- Backbone of a rover's front half-frame: it runs from a driven pitch hinge to the head that carries the front axle.
- Datum: the hinge axis, with x toward the head and the arm's mid-plane as zero width.
- Hinge: a 30 mm shaft with two opposite 8 x 7 x 70 keys. The hub must be 76 wide; fixed plates stand 82 apart and reach up to 84 from the axis.
- At x = 252.3 a 12 mm cross pin carries a link 16 thick, with an eye of 13 radius, which swings in the mid-plane.
- Two head plates lie 82 apart on either side of the arm. Their M8 holes are at (209.5, 10.1), (211.3, -15.8) and (172.5, -5.4).
- Peak hinge torque 430 N m; twist along the arm 440 N m.
- Outdoors; one a year.

For a single arm I mill 6061-T6 from the solid, half from each side, then on edge for the fork.

The body is 82 wide to fill the gap between the head plates, and is cut back to 76 within 95 mm of the hinge, so it swings 3 mm clear of the fixed plates. The hub has a 32 mm radius round a 30.05 bore, with two broached keyways.

A slot 116 x 40 lightens the 56 mm deep web and leaves two rails of 8 mm. Hinge torque bends them as a pair by 17 MPa. It comes from 1.4 kN at the axle, 299 mm out from the hinge; the 1.3 kN of this that lies across the arm also bends each rail by itself, on a lever of half the slot's length, by up to 45 MPa. That makes 62 MPa. Twist is harder: 440 N m over rails 48 mm apart is 9.2 kN sideways in each, about 69 MPa at the slot's ends. Even if both peaks meet, 131 MPa is little over half of this alloy's yield of 240 MPa.

The nose is forked by a 16.6 mm slot, 40 deep behind the pin, for the link. The pin is pressed into an 11.97 hole. Three M8 threads, 15 deep, take each head plate.

CAD program (CadQuery, mm):

```python
"""Frame arm. The backbone of the front or rear half-frame, from its pitch hinge to its head."""

import math
import cadquery as cq

AXLE_PITCH = {"front": 415, "rear": 500}
LEAD = 0.5  # lead-in chamfers
TIGHT = 0.03
PIVOT_D = 12
GAP = 82
JOINT_HUB_W = 76
CHEEK_IN = GAP / 2
SHAFT_D = 30
HUB_BORE = SHAFT_D + 0.05
KEY_W = 8
KEY_OVER = 3.3
PITCH_AT = (116, 170)  # pitch hinges, from the middle axle
ARM_HUB_R, ARM_HALF, ARM_NOSE_R, ARM_SLOTS = 32, 28, 22, {"front": ((34, 150),), "rear": ((34, 126), (136, 228))}
ARM_BOLTS, ARM_BOLT_SLOPE = ((-42, 13), (-42, -13), (-80, 0)), 24  # from the guide link's pin
GUIDE_AT = (76, 288)
GUIDE_T = 16
FORK_DEPTH = 40
PITCHES = {3: 0.5, 4: 0.7, 5: 0.8, 6: 1, 8: 1.25, 10: 1.5}


def sin(degrees):
    return math.sin(math.radians(degrees))


def cos(degrees):
    return math.cos(math.radians(degrees))


def polar(r, degrees, centre=(0, 0)):
    return (centre[0] + r * cos(degrees), centre[1] + r * sin(degrees))


def belt(*circles):
    """The outline that a belt takes anticlockwise round circles (x, y, r); a negative r is a hollow."""
    runs = []
    for a, b in zip(circles, circles[1:] + circles[:1]):
        span = math.dist(a[:2], b[:2])
        out = math.degrees(math.atan2(b[1] - a[1], b[0] - a[0]) - math.acos((a[2] - b[2]) / span))
        runs.append((polar(a[2], out, a), polar(b[2], out, b), out))
    outline = cq.Workplane("XY").moveTo(*runs[-1][1])
    for c, before, run in zip(circles, runs[-1:] + runs, runs):
        sweep = (run[2] - before[2]) % 360 - (360 if c[2] < 0 else 0)
        outline = outline.threePointArc(polar(c[2], before[2] + sweep / 2, c), run[0]).lineTo(*run[1])
    return outline.close()


def tapped(body, points, d, depth):
    """Blind threads over their deeper tap drills."""
    drill = round(d - PITCHES[d] + 0.01, 1)
    return (
        body.pushPoints(points).circle(d / 2).extrude(-depth)
        .pushPoints(points).circle(drill / 2).extrude(-(depth + 3 * PITCHES[d]))
    )


def arm_line(half):
    """A frame arm's length from its pitch hinge to the guide link's pin, and its rise."""
    run, rise = AXLE_PITCH[half] - PITCH_AT[0] - GUIDE_AT[0], GUIDE_AT[1] - PITCH_AT[1]
    return math.hypot(run, rise), math.degrees(math.atan2(rise, run))


half = "front"

length, rise = arm_line(half)
shoulder, skew = (length - 45, 0, ARM_HALF), rise - ARM_BOLT_SLOPE
bolts = [polar(y, 90 + skew, polar(x, skew, (length, 0))) for x, y in ARM_BOLTS]

outline = belt((0, 0, ARM_HUB_R), (20, -ARM_HALF - 14, -14), shoulder, (length, 0, ARM_NOSE_R), shoulder, (20, ARM_HALF + 14, -14))
for start, end in ARM_SLOTS[half]:
    outline = outline.pushPoints([((start + end) / 2, 0)]).slot2D(end - start, 2 * ARM_HALF - 16)
arm = outline.extrude(CHEEK_IN, both=True)

# the hub's relief and the bolt holes, alike on both cheeks
cheek = cq.Workplane("XY", origin=(0, 0, CHEEK_IN)).circle(190 / 2).extrude(-(CHEEK_IN - JOINT_HUB_W / 2))
cheek = tapped(cheek, bolts, 8, 15)
arm = arm.cut(cheek).cut(cheek.mirror("XY"))

fork = (
    cq.Workplane("XZ")
    .center(length, 0)
    .slot2D(2 * FORK_DEPTH, GUIDE_T + 0.6)
    .extrude(ARM_HALF + 1, both=True)
)
arm = arm.cut(fork)

# the hub's fitting bore with its lead-ins
arm = arm.cut(cq.Workplane("XY").circle(HUB_BORE / 2).extrude(CHEEK_IN, both=True))
arm = arm.edges(cq.selectors.BoxSelector((-1, -1, -GAP), (1, 1, GAP))).chamfer(LEAD)

# two keyways, opposite each other, through the hub
arm = arm.cut(cq.Workplane("XY").box(SHAFT_D + 2 * KEY_OVER, KEY_W, GAP))

pin = cq.Workplane("XY").center(length, 0).circle((PIVOT_D - TIGHT) / 2).extrude(CHEEK_IN, both=True)
result = arm.cut(pin)
```
